This is the horizontal deck of a chip mounter's welded base, carrying conveyor, feeder docks and tape cutters. Datum: machine centre x, pillar front y, deck top z.
- Side frames: inner faces x ±467. Behind y 1692, rear pillars leave x ±414.
- Conveyor pads, 130 x 572 mm, welded on at x ±400, y 690 to 1262, milled later.
- Docks centred at x ±223.5. From each centre: guides M6 at ±196, y 492 and 545; blade M5 at 0 and ±140, y 484; cutter M6 at ±55, y 592 and 628; socket M4 at ±62, front edge y 470, z -20.
- Cut tapes, 332 mm wide in all, fall between y 504 and 550. The blades shear them with a gap of 0.03 mm; the fixed blade and the cutters sit straight on the deck.
- Lifts: M6 at x ±130 ±55, y 937 and 973.
- Rear edge y 1780, M4: x 0, ±360 at z -10; x ±46.5, ±366.5 at z -30.
- Head cables rise between y 1400 and 1640.
- Load 150 kg; 150 a year.

The deck must weld to the frames and stay flat enough for its pads to be milled, so it's one S235 plate, 45 mm thick, flame-cut. Counted at the 40 mm that milling leaves, 150 kg spread out over the 934 mm span bends it by 5 x 1.58 x 934⁴ / (384 x 210,000 x 7.0 million) = 0.01 mm. The thickness also leaves room for blind threads from above and for two rows of M4 in the rear edge.

The outline fills the space between the frames, then steps in to x ±412 from y 1688 to clear the rear pillars.

Each dock has a slot of 340 x 50 mm for the cuttings, 4 mm wider at each side than the row of tapes. One opening of 400 x 240 mm behind the conveyor passes both heads' cables. Its 25 mm corners suit the torch and spare the cables.

All threads are drilled and tapped after welding, so weld shrinkage doesn't move them.

A top left as rolled and welded can be out by a millimetre along a blade, while the blades must pass 0.03 mm apart. So the plate has 5 mm of stock on top. After welding and stress relief at 600 °C, two areas are milled down to z 0 in the same set-up as the pads: one 880 mm wide from the front edge to y 675, under the guides, blades and cutters, and one of 420 x 100 mm under the lifts. The rest stays at z 5, which spares the welds along the frames and round the pads.

The pads' designer is asked to make them 10 mm thick once milled, instead of 15, so their tops stay at z 15. Their M6 holes for the conveyor, at x ±349 and ±367, y 712 and 1240, run on 4 mm into the deck, to give the tap room beyond the screws' ends.

The part in build123d (millimetres):

```python
"""Bed. Here z is measured from the floor, so the deck's milled top is at z 740."""

from collections import namedtuple
from build123d import *

X, Y, Z = Vector(1, 0, 0), Vector(0, 1, 0), Vector(0, 0, 1)
ADD, CUT = Mode.ADD, Mode.SUBTRACT
Screws = namedtuple("Screws", "size length points way grip standard", defaults=["ISO4762"])


def pair(half, middle=0):
    return (middle - half, middle + half)


def row(count, pitch, middle=0):
    return [middle + pitch * (n - (count - 1) / 2) for n in range(count)]


def grid(xs, ys, zs):
    return [(x, y, z) for x in xs for y in ys for z in zs]


def mid(span):
    return (span[0] + span[1]) / 2


PITCH = {3: 0.5, 4: 0.7, 5: 0.8, 6: 1, 8: 1.25, 10: 1.5, 12: 1.75, 20: 2.5}
BUTTON = "ISO7380"
SKIN = 2
WIDTH = 998
DEPTH = 1895
WALL_Z = (92, 1440)
WALL_T = 85
OUTER, INNER = WIDTH / 2, WIDTH / 2 - WALL_T
SEAM_YS = (203, DEPTH - 203)
FRAME_T = 30
FRAME_X = (OUTER - SKIN - FRAME_T, OUTER - SKIN)
BED_Z = (700, 740)
PLATE_TOP = 745  # with the stock that is milled away under the units on the deck
BED_FRONT = 470
BACK_Y = 1780
FLOOR_T = 12
LOOM_HOLE = ((-200, 200), (1400, 1640))
MILLED = [(pair(440), (BED_FRONT - 30, 675)), (pair(210), (905, 1005))]  # under guides, blades and cutters, and under the lifts; after stress relief
TROLLEY_XS = dict(zip(("left", "right"), pair(447 / 2)))
GUIDE_TOP = 782
GUIDE_BOLT_X = 196
BLADE_T = 6
TAPE_SLOT = (pair(170), (500, 550))
CUTTER_CASE = (pair(62), (580, 640), (BED_Z[1], 784))
DOCK_SOCKET = (pair(68), (450, BED_FRONT), (705, 735))
GUIDE_SCREWS = Screws(6, 50, grid([GUIDE_BOLT_X], (492, 545), [GUIDE_TOP - 6.5]), -Z, GUIDE_TOP - BED_Z[1] - 6.5)
FIXED_BLADE_SCREWS = Screws(5, 16, grid(row(3, 140), [484], [BED_Z[1] + BLADE_T]), -Z, BLADE_T)
CUTTER_SCREWS = Screws(6, 20, grid(pair(55), pair(18, mid(CUTTER_CASE[1])), [BED_Z[1] + 8]), -Z, 8)
DOCK_SOCKET_SCREWS = Screws(4, 12, grid(pair(62), [BED_FRONT - 4], [mid(DOCK_SOCKET[2])]), Y, 4)
TABLE_XS = pair(130)
TABLE_Y = 955
LIFT_SCREWS = Screws(6, 20, grid(pair(55), pair(18, TABLE_Y), [BED_Z[1] + 8]), -Z, 8)
STAND_SCREWS = Screws(6, 25, grid((-367, -349, 349, 367), (712, 1240), [BED_Z[1] + 30]), -Z, 15)  # the conveyor's, tapped through the pads
DOOR_SCREWS = Screws(4, 10, grid(pair(160), [BACK_Y + SKIN], (WALL_Z[0] + FLOOR_T / 2, BED_Z[0] + 10)), -Y, SKIN, BUTTON)
DOOR_XS = pair(INNER / 2 - 0.5)
REAR_COVER_SCREWS = Screws(4, 10, grid(row(3, 360), [BACK_Y + SKIN], [BED_Z[1] - 10]), -Y, SKIN, BUTTON)


def seats(points, way, offset=0):
    return [Plane(Vector(point) + way * offset, z_dir=way).location for point in points]


def rounds(d, points, way, span, mode=ADD):
    """Cylinders along a way; the span is measured from each point."""
    with Locations(*seats(points, way, mid(span))):
        Cylinder(d / 2, abs(span[1] - span[0]), mode=mode)


def holes(d, points, way, span):
    rounds(d, points, way, span, CUT)


def outline(plane, corners):
    """A sketch through corners (u, v) or (u, v, radius)."""
    with BuildSketch(plane) as sketch:
        Polygon(*[corner[:2] for corner in corners], align=None)
        for corner in [c for c in corners if len(c) > 2 and c[2]]:
            fillet(sketch.vertices().sort_by_distance((*corner[:2], 0))[0], corner[2])
    return sketch.sketch


def oblong(us, vs, radius=0):
    return [(us[0], vs[0], radius), (us[1], vs[0], radius), (us[1], vs[1], radius), (us[0], vs[1], radius)]


def prism(axis, corners, span, mode=ADD):
    """An outline in (y, z), (x, z) or (x, y), drawn out along X, Y or Z."""
    plane, way = {"X": (Plane.YZ.offset(min(span)), X), "Y": (Plane.XZ.offset(-min(span)), Y), "Z": (Plane.XY.offset(min(span)), Z)}[axis]
    extrude(outline(plane, corners), abs(span[1] - span[0]), dir=way, mode=mode)


def tapped(*rows, through=0):
    """Threads for rows of screws: through a wall so thick, or blind with two pitches to spare and two of core hole."""
    for screws in rows:
        pitch = PITCH[screws.size]
        end = screws.grip + through if through else screws.length + 2 * pitch
        holes(screws.size, screws.points, screws.way, (screws.grip, end))
        if not through:
            holes(screws.size - pitch, screws.points, screws.way, (end, end + 2 * pitch))


def moved(screws, place):
    """The same row, seen from the frame in which place stands."""
    return screws._replace(points=[tuple((place * Pos(point)).position) for point in screws.points], way=(Rot(*place.orientation) * Pos(screws.way)).position)


def shifted(screws, xs):
    return [moved(screws, Pos(x, 0, 0)) for x in xs]


def deck_plan(front):
    """The deck's outline, cut back for the rear pillars."""
    half = [(FRAME_X[0], front), (FRAME_X[0], SEAM_YS[1] - 4), (INNER - 2, SEAM_YS[1] - 4, 8), (INNER - 2, BACK_Y)]
    return half + [(-x, *rest) for x, *rest in half[::-1]]


def guide_screws():
    return [GUIDE_SCREWS, moved(GUIDE_SCREWS, Pos(-2 * GUIDE_BOLT_X, 0, 0))]


docks = TROLLEY_XS.values()
with BuildPart() as bed:
    prism("Z", deck_plan(BED_FRONT), (BED_Z[0], PLATE_TOP))
    prism("Z", oblong(*LOOM_HOLE, 25), (BED_Z[0], PLATE_TOP), CUT)
    for area in MILLED:
        prism("Z", oblong(*area, 25), (BED_Z[1], PLATE_TOP), CUT)
    for x in docks:
        prism("Z", oblong([x + u for u in TAPE_SLOT[0]], TAPE_SLOT[1], 8), BED_Z, CUT)
    tapped(*[r for screws in (*guide_screws(), FIXED_BLADE_SCREWS, CUTTER_SCREWS, DOCK_SOCKET_SCREWS) for r in shifted(screws, docks)])
    tapped(*shifted(LIFT_SCREWS, TABLE_XS), *shifted(DOOR_SCREWS, DOOR_XS), REAR_COVER_SCREWS, STAND_SCREWS)

result = bed.part
```
